A guide roller keeps our underwater cleaner off concrete walls, and something has to hold it out from the side.

Datum: the outer face of the side plate, and the underside of a 30 mm square bar that lies along that plate. The roller's axis is vertical, 184 mm out from the plate, and its mid-height is 15 mm below the bar. The roller is 104 mm across and 25.6 mm high at its hub. It turns on a sleeve 26 mm long, clamped by an M10 screw.

The wall pushes straight back toward the plate; allow 2,250 N, the machine's weight in air. Plate and bar hold your part. It works in water and sand. Yearly need: 40.

A 30 x 30 x 2 mm square tube fits this almost by itself. Its inside is 26 mm, which is the length of the roller's sleeve, and its centre lies 15 mm below the bar when it touches the bar's underside.

The tube is stainless steel 316, sawn to 198 mm. Two opposite walls are milled away at the outer end, and the other two become a fork above and below the roller. The opening starts 56 mm behind the axis, which leaves 4 mm to the roller's rim. Its inner corners have a 6.5 mm radius.

A 10.2 mm hole passes both fork walls, 14 mm from the tip. The wall's push presses the screw against both fork walls with 2,250 / (2 x 2 x 10) = 56 MPa. A separate welded fork would add pieces and distortion for no gain.

The model, in build123d:

```python
"""Roller arm. Its z runs outward from the side plate's outer face, along the tube's centre; x points up, and the bar's underside lies at x = 15."""

import math
from build123d import *

BAR = 30
LIGHT_WALL = 2
LIGHT_R = 3
ROLLER_OUT = 184
ROLLER_TIP = 14
ROLLER_FORK = 56
PIN_HOLE = 10.2


def around(*circles):
    """The face inside a band laid anticlockwise round circles (x, y, r); a negative r is a hollow, no r a sharp corner."""
    circles = [(*c, 0)[:3] for c in circles]
    ways = [math.atan2(b[1] - a[1], b[0] - a[0]) + math.asin(max(-1, min(1, (a[2] - b[2]) / math.dist(a[:2], b[:2])))) for a, b in zip(circles, circles[1:] + circles[:1])]

    def on(c, way):
        return Vector(c[0] + c[2] * math.sin(way), c[1] - c[2] * math.cos(way))

    edges = []
    for k, c in enumerate(circles):
        come, go = ways[k - 1], ways[k]
        if c[2]:
            turn = (go - come) % math.tau if c[2] > 0 else -((come - go) % math.tau)
            edges.append(Edge.make_three_point_arc(on(c, come), on(c, come + turn / 2), on(c, go)))
        end = on(circles[(k + 1) % len(circles)], go)
        if (end - on(c, go)).length > 1e-4:
            edges.append(Edge.make_line(on(c, go), end))
    return Face(Wire(edges))


def rounded(*corners):
    """An anticlockwise polygon; a third number rounds that corner."""
    circles = []
    for before, corner, after in zip(corners[-1:] + corners[:-1], corners, corners[1:] + corners[:1]):
        here, r = Vector(*corner[:2]), (*corner, 0)[2]
        a, b = (Vector(*before[:2]) - here).normalized(), (Vector(*after[:2]) - here).normalized()
        centre = here + (a + b) * (r / abs(a.cross(b).Z)) if r else here
        circles.append((centre.X, centre.Y, math.copysign(r, b.cross(a).Z)))
    return around(*circles)


def oblong(w, h, x=0, y=0, r=0):
    return rounded(*[(x + i * w / 2, y + j * h / 2, r) for i, j in ((-1, -1), (1, -1), (1, 1), (-1, 1))])


def pierced(face, *holes):
    return face.cut(*holes).faces()[0]


def box_section(size, wall=LIGHT_WALL, r=LIGHT_R):
    return pierced(oblong(size, size, r=r), oblong(size - 2 * wall, size - 2 * wall, r=r - wall))


def at(point, way=(0, 0, 1), x=None):
    """A place whose z points along way."""
    return Plane(point, x_dir=x or ((0, 1, 0) if abs(way[0]) > 0.99 else Vector(1, 0, 0) - Vector(way).normalized() * Vector(way).normalized().X), z_dir=way).location


def rod(d, length, point, way=(0, 0, 1)):
    return Solid.make_cylinder(d / 2, length, Plane(at(point, way)))


FORK_W = BAR - 2 * LIGHT_WALL


def roller_fork():
    """What is cut from the arm's side walls, about the roller's axis."""
    return oblong(ROLLER_FORK + ROLLER_TIP + BAR, FORK_W, (ROLLER_TIP + BAR - ROLLER_FORK) / 2, r=6.5)


with BuildPart() as arm:
    extrude(box_section(BAR), ROLLER_OUT + ROLLER_TIP, (0, 0, 1))
    extrude(Plane.ZX * roller_fork().moved(Location((ROLLER_OUT, 0, 0))), BAR, both=True, mode=Mode.SUBTRACT)
    add(rod(PIN_HOLE, BAR, (-BAR / 2, 0, ROLLER_OUT), (1, 0, 0)), mode=Mode.SUBTRACT)

result = arm.part
```
